Powder hoses cross a workshop floor in an open steel channel that lies loose beside a machine. Design its cover. Datum: the channel's centreline, its end at the booth, and the floor.

- The channel is 92 mm wide outside, 38 high and 990 long, with 2 mm walls.
- The hoses bend upward out of the last 220 mm, which must stay open. A bought rubber trim for 2 mm sheet, 84 mm long, is clipped over the cover's edge there.
- An 80 kg person may stand on the cover with one shoe, about 250 mm long and as wide as the channel.
- It must lift off without tools and not slide off sideways.
- When the machine is rolled, a foot's pad passes 51 mm from the centreline, with its rim 7 to 13 mm above the floor, and the machine's skirt passes 75 mm above the floor.
- Powder dust, swept daily.
- The line needs 300 a year.

It must stay put yet lift off by hand, so the cover is a shallow tray turned upside down: 2 mm DC01, laser-cut, with a 12 mm lip bent down each side.

The lips are 96 mm apart inside, which gives the 92 mm channel 2 mm a side. Outside, the cover is 100 mm wide. Pushed to one side it reaches 52 mm from the centreline, past the pad's 51, but its lips end 28 mm above the floor, well over the pad's rim. Its top is 40 mm above the floor, well under the skirt.

At 770 mm long it leaves the last 220 mm open. Under a shoe, 800 N spread over a 90 mm span and 250 mm of length gives 800 x 90 / 8 / 167 = 54 MPa, so 2 mm is enough. Edges that hands meet are broken 0.2 mm. That alone would still chafe a moving hose, so the rubber trim covers the edge where the hoses come out.

The model, in build123d:

```python
"""Duct lid: x from its end at the booth, y from the channel's centreline, z from the lid's top, which lies 40 above the floor."""

from functools import cache
from build123d import *

SHEET = 2
STRIP = 3
FLAT = 4
PLATE = 6
THICK = 8
BEND_R = {SHEET: 2, STRIP: 3, FLAT: 4, PLATE: 8, THICK: 12}  # inside radius on the brake
EDGE = 0.2  # cut edges that a hand meets are broken so much
DUCT_X = (-810, 180)
DUCT_W = 92
LID_END = -40
LID_LIP = 12
X = Vector(1, 0, 0)
Z = Vector(0, 0, 1)


def folded(points, t, plane=Plane.XY, radii=None, depth=None):
    """The section of a bent sheet: one face follows the points, and the metal lies to their left."""
    points, depth = [Vector(*p) for p in points], depth or t
    ways = [(b - a).normalized() for a, b in zip(points, points[1:])]
    left = [Z.cross(w) for w in ways]
    mitres = [left[0], *((a + b) / (1 + a.dot(b)) for a, b in zip(left, left[1:])), left[-1]]
    other = [p + m * depth for p, m in zip(points, mitres)]
    bends = [(r, a.cross(b).Z > 0) for r, a, b in zip(radii or [BEND_R[t]] * len(ways), ways, ways[1:])]
    with BuildSketch() as sketch:
        with BuildLine():
            FilletPolyline(*points, radius=[r + depth * to_left for r, to_left in bends])
            FilletPolyline(*other, radius=[r + depth * (not to_left) for r, to_left in bends])
            Line(points[0], other[0])
            Line(points[-1], other[-1])
        make_face()
    return plane * sketch.sketch


def break_edges(faces, size):
    """Chamfer round these faces; 0 leaves them as they come off the machine."""
    if size:
        chamfer([edge for face in faces for edge in face.edges()], size)


@cache
def make_duct_lid(edge=EDGE):
    with BuildPart() as p:
        half = DUCT_W / 2 + 2 * SHEET
        extrude(folded([(half, -LID_LIP), (half, 0), (-half, 0), (-half, -LID_LIP)], SHEET, Plane.YZ), amount=LID_END - DUCT_X[0], dir=X)
        break_edges(p.faces().filter_by(Axis.X) + p.faces().group_by(Axis.Z)[0], edge)
    return p.part


result = make_duct_lid()
```
